A technician changes a drone dock's backup battery through a 158 × 108 mm window in its upright plastic side wall, and this part shuts that window against rain and hose water on an open roof. From the window's centre, the wall offers four bosses, 2 mm high with 1.8 mm pilot holes, at 85.5 mm to either side and 48 mm up and down; 3 mm foam tape, to be squeezed to 2, runs round the window up to 3.5 mm from its edge, and a low rim on the wall will follow whatever outline is chosen. A lamp begins 64 mm above the centre, a moving cover passes 10 mm off the wall, the battery is held by its own strap, and 3,000 are needed a year.

Nothing pushes on the hatch but the foam and an occasional hand, so a flat plate will do. It is laser-cut from 1.5 mm 5052 aluminium, tumbled and painted. A flat outline needs no tool, and the sheet stays flatter on its tape than a thin moulding of this size.

The plate measures 180 × 122 mm. It overlaps the window by 11 mm at the sides, where tape and screws lie next to each other: the tape ends 82.5 mm from the centre, and the 2.5 mm holes begin at 84.25, so no screw pierces the seal. Above and below, 7 mm covers the tape, and the top edge stays 3 mm clear of the lamp. With its 2 mm seat the plate's face is 3.5 mm off the wall, well inside the cover's 10. The corners are rounded to 12 mm, so that no sharp point meets a hand.

The part in CadQuery (millimetres):

```python
"""Hatch."""

import cadquery as cq

HATCH = (180, 122)
TRIM = 1.5

result = (
    cq.Workplane("XY")
    .rect(*HATCH)
    .extrude(TRIM)
    .edges("|Z")
    .fillet(12)
    .faces(">Z")
    .workplane(origin=(0, 0, TRIM))
    .rarray(HATCH[0] - 9, HATCH[1] - 26, 2, 2)
    .hole(2.5)
)
```
